- Fixed heart of a levitated pump: holds the magnet, motor and sensor cores round the shaft and leads their heat to the base.
- Heights start 8 below the base's underside, where a thrust magnet bolts on.
- Cores, bottom to top: 62.08 across at 19–23; 61.08 at 32–42; 60.08 at 57–73; 59.08 at 86–106; 58.08 at 113–117. They must stay tight and in line. The top core's coils stand up to 120, 47 across.
- Base: 84 register bore from 8 up, six M4 threads on a 94 circle.
- Bottom section: 104.2 bore round the flange, whose rim backs a 104 x 2 O-ring at 6.5–8.
- Thrust magnet: 65.96 spigot, 4 high; three M4 on a 76 circle.
- Upper landing bearing in its damping ring: 43 outside, at 128–135; its retainer takes three M2.5 on a 49 circle.
- A rotor bell turns outside: 73 bore up to 118, narrowing to 59 at 125.
- Fore-vacuum; rotor weight 14 N, landings at 58,800 rpm. 1,000 a year.

Five cores have to go in from one end and each stop at its own height. The bore therefore steps down from 62 to 58 in 1 mm stages, each ending at the top of its core. A core passes the wider bores freely and meets only its own seat, 0.08 tight.

6061 carries heat well and, when warmed, opens enough for the shrink fits. All seats are turned together for one axis.

- The barrel is 70 outside, 1.5 clear of the bell, then tapers to a 56 nose. Beside the widest core the wall is 4.
- The cores swell the barrel, so it does not locate in the base. A separate 83.93 register just above the flange does.
- The 104 flange is 8 thick, with six clearance holes. Three M4 threads run up through flange and register for the thrust magnet.
- A 43 pocket, 7 deep, holds the landing bearing's damping ring flush with the top; a 38 lip supports it.

CAD program (OpenSCAD, mm):

```openscad
// Column.

$fn = 180;

PITCH = 0.45;  // metric coarse thread, M2.5
CLEAR = 4.5;  // M4
TAP = 6.5;  // thread depth, upper retainer
WIDE_SLIP = 0.07;
EDGE = 0.5;
BASE_Z = 50;
COLUMN_Z = 42;
COLUMN_D = 70;
COLUMN_H = 135;
COLUMN_SHOULDER = 116;
COLUMN_NOSE = 56;
REGISTER_D = 84;  // centres the column in the base, below the barrel that the cores swell
REGISTER_H = 4;
COLUMN_FLANGE = 104;
COLUMN_BOLTS_D = 94;
COIL_ROOM = 50;
COIL_ROOM_Z = 163;
// cores, as [z, height, seat diameter]; this z and all sizes that end in _Z are heights above the pump's floor, 42 below the column's foot
UPPER_SENSOR = [155, 4, 58];
UPPER_BEARING = [128, 20, 59];
MOTOR = [99, 16, 60];
LOWER_BEARING = [74, 10, 61];
LOWER_SENSOR = [61, 4, 62];
CORES = [LOWER_SENSOR, LOWER_BEARING, MOTOR, UPPER_BEARING, UPPER_SENSOR];
TOP_RACE = [30, 42, 7];
DAMPER_D = 43;
TOP_LIP = 38;
TOP_RETAINER_BOLTS_D = 49;
YOKE_T = 11;
YOKE_FLANGE = 7;
YOKE_SPIGOT = 66;
YOKE_BOLTS_D = 76;
eps = 0.01;

register = REGISTER_D - WIDE_SLIP;
flange = BASE_Z - COLUMN_Z;
race = COLUMN_H - TOP_RACE[2];
step = flange + REGISTER_H;

// The outline of a turned piece, as [diameter, height].
module half_section(corners) {
    polygon([for (c = corners) [c[0] / 2, c[1]]]);
}

module bolts(d, count, start = 0) {
    for (i = [0 : count - 1])
        rotate([0, 0, start + i * 360 / count])
            translate([d / 2, 0, 0])
                children();
}

// A hole down from z = 0.
module hole(d, depth) {
    translate([0, 0, -depth])
        cylinder(d = d, h = depth + eps);
}

module tapped(size, pitch, depth) {
    hole(size, depth);
    hole(size - pitch, depth + 2 * pitch);
}

// The column's stepped bore, from a height upward.
module coil_room(start) {
    for (bore = [for (core = CORES) [core[2], core[0] + core[1]], [COIL_ROOM, COIL_ROOM_Z]])
        translate([0, 0, -eps])
            cylinder(d = bore[0], h = bore[1] - start + eps);
}

module column() {
    difference() {
        rotate_extrude()
            half_section([
                [TOP_LIP, 0], [COLUMN_FLANGE, 0], [COLUMN_FLANGE, flange], [register, flange],
                [register, step - EDGE], [register - 2 * EDGE, step], [COLUMN_D, step], [COLUMN_D, COLUMN_SHOULDER],
                [COLUMN_NOSE, COLUMN_SHOULDER + (COLUMN_D - COLUMN_NOSE) / 2], [COLUMN_NOSE, COLUMN_H],
                [DAMPER_D, COLUMN_H], [DAMPER_D, race], [TOP_LIP, race]
            ]);
        translate([0, 0, -eps])
            cylinder(d = YOKE_SPIGOT, h = YOKE_T - YOKE_FLANGE + 1 + eps);
        coil_room(COLUMN_Z);
        bolts(COLUMN_BOLTS_D, 6)
            translate([0, 0, -eps])
                cylinder(d = CLEAR, h = flange + 2 * eps);
        bolts(YOKE_BOLTS_D, 3, 90)
            translate([0, 0, -eps])
                cylinder(d = 4, h = step + 2 * eps);
        translate([0, 0, COLUMN_H])
            bolts(TOP_RETAINER_BOLTS_D, 3)
                tapped(2.5, PITCH, TAP);
    }
}

column();
```
